The front of a pallet robot's deck: a flat lid over the head, taken off for service. 400 a year.

Datum: the robot's centre, x positive to the rear, y positive to the right. The frame's top is level with the lid's underside, and pallets come down on its upper face.
- Two cross members at x −558 and −372 take M4 screws at y ±90 and ±280.
- The next deck plates start at x −330.
- Corner covers end at x −608 and y ±503; the corners there have radius 58.
- Skirts lie between the corner covers, at the sides from x −394 on. Their upper edge ends 0.5 farther out than the covers, but the sloping sheet is cut square: 2 below the lid's top it reaches in to x −607.7 and y ±502.7.
- A touch screen hangs under the lid at (−478, −205): its glass is 65 x 105, 2.7 high, with M4 screws at 56 x 120.

Runners rest on the last 113 before the next plates: 520 N in the middle, 260 N at each side. Nothing may stand up.

Nothing may hold a runner up, so the lid is one flat plate without a bend or a rim. It is 3 mm DC01, laser cut. The cross members and the frame's walls carry it, and the loads are only a few hundred newtons.

The thickness comes from the screws. A countersunk M4 head is 9 across and needs 2.25 of depth, which 3 mm holds, so all twelve heads lie flush. The screen's glass, 2.7 high, also stays just below the surface.

The outline keeps small gaps: 0.5 to the next plates, 1 to the rims of the corner covers and 0.7 to the skirts. Its corners have a radius of 57. The lid is 1004 wide: at 1005 it would leave only 0.17 at each side skirt, which paint and the skirts' bends use up. The screen's window is 66 x 106, with 0.5 round the glass. Eight screws hold the lid, and it lifts off with the screen on it.

The part in CadQuery (millimetres):

```python
"""Head deck."""

import cadquery as cq

LENGTH = 1260
WIDTH = 1050
CORNER_R = 80
END = LENGTH / 2
BEVEL = 22
SEAM = 1
DECK_T = 3
SLOT_X = -330
SCREEN = (-478, -205)
SIDES = (-1, 1)
TUBE_X = (-558, -372)
HEAD_SCREWS = [(x, y) for x in TUBE_X for y in (-280, -90, 90, 280)]
SCREEN_PITCH = (56, 120)


def grid(a, b, x=0, y=0):
    return [(x + i * a / 2, y + j * b / 2) for i in SIDES for j in SIDES]


def countersink(piece, places):
    """Through holes with a 90 degree countersink, here for M4 screws of ISO 10642."""
    hole, head = 4.5, 9
    return piece.pushPoints(places).cskHole(hole, head, 90)


def make_head_deck():
    left = -END + BEVEL + SEAM
    right = SLOT_X - SEAM / 2
    window = cq.Sketch().push([SCREEN]).rect(66, 106).reset().vertices().fillet(3)
    piece = (
        cq.Workplane("XY", origin=(left, 0, 0))
        .box(right - left, WIDTH - 2 * (BEVEL + SEAM), DECK_T, centered=(False, True, False))
        .edges("|Z and <X")
        .fillet(CORNER_R - BEVEL - SEAM)
        .faces(">Z")
        .workplane(origin=(0, 0, 0))
        .placeSketch(window)
        .cutThruAll()
    )
    return countersink(piece, HEAD_SCREWS + grid(*SCREEN_PITCH, *SCREEN))


result = make_head_deck()
```
